Top of an outrunner motor's rotor. It joins the magnet ring to the shaft and carries the propeller. Heights are from the top face of the upper bearing.

- Shaft: 8 mm, with an 11 mm head that bears on this part's upper face. The bearing's inner ring must be clamped from above.
- Steel ring: bore 66.4, outside 69.4 mm, upper end at +3; the magnets inside it reach +0.5.
- Standing parts: a tower of 26 mm diameter up to 0, and coils between radii 18.5 and 29 mm up to +2.
- Propeller hub: seat at +8.5, four M3 screws on a 20 mm circle.
- Thrust 115 N, torque 3 N m, 6,500 rpm. The air gap is 0.3 mm, so it must run true.
- Cooling air rises between the coils and has to get out.

With a 0.3 mm air gap, the shaft's bore and the ring's seat must share one axis. I turn both in one chucking, from 6061-T6, which is light and takes threads and anodising.

The bore is 7.97 mm for a press fit. The spigot is 66.48 mm, 0.08 over the ring's bore, and a shoulder sets the ring's height. Thrust pushes the bell against the shaft's head: 115 N on 45 mm² is under 3 MPa. Below, an 11 mm nose reaches down to the bearing's inner ring and keeps the 28 mm boss 1.5 mm clear of the tower. The boss is 7 mm thick, over two diameters of thread for the M3 screws. Outside it the web needs only 2 mm.

Twelve vents, 8 mm wide, are milled through the rim and stand open for 3.5 mm above the ring. The 9 mm posts between them work as a fan and fling the air out.

CAD program (CadQuery, mm):

```python
"""Bell. The posts between its vents are a fan: air enters under the rotor ring, rises between the coils and is flung out here.
The upper bearing's top face, from which the brief gives its heights, is at z = 24.5 (TOWER_TOP)."""

import cadquery as cq

MOTOR_D = 69.4
RING_BORE = 66.4
RING_TOP = 27.5
BELL_TOP = 33
BELL_WEB, BELL_SPIGOT, BELL_BOSS, BELL_BOSS_D, BELL_RECESS_D = 31, 25, 26, 28, 62
BELL_VENTS, BELL_VENT_W = 12, 8
SHAFT_D = 8
SHAFT_HEAD_D = 11
TOWER_TOP = 24.5
HUB_SCREW_R = 10

BELL_BELOW = [(RING_BORE / 2 - 0.3, BELL_SPIGOT), (RING_BORE / 2 + 0.04, BELL_SPIGOT + 0.6), (RING_BORE / 2 + 0.04, RING_TOP), (MOTOR_D / 2, RING_TOP), (MOTOR_D / 2, BELL_TOP - 1)]
BELL_BORE = SHAFT_D - 0.03

bell = (
    cq.Workplane("XZ")
    .polyline([(BELL_BORE / 2, TOWER_TOP), (SHAFT_HEAD_D / 2, TOWER_TOP), (SHAFT_HEAD_D / 2, BELL_BOSS), (BELL_BOSS_D / 2, BELL_BOSS), (BELL_BOSS_D / 2, BELL_WEB),
               (BELL_RECESS_D / 2, BELL_WEB), (BELL_RECESS_D / 2, BELL_SPIGOT), *BELL_BELOW, (MOTOR_D / 2 - 1, BELL_TOP), (BELL_BORE / 2, BELL_TOP)])
    .close()
    .revolve(360, (0, 0), (0, 1))
)
hub_screws = cq.Workplane("XY").polarArray(HUB_SCREW_R, 45, 360, 4).circle(3 / 2).extrude(BELL_TOP)
vents = cq.Workplane("XY").polarArray(RING_BORE / 2, 0, 360, BELL_VENTS).rect(BELL_VENT_W, BELL_VENT_W).extrude(BELL_WEB)

result = bell.cut(hub_screws).cut(vents)
```
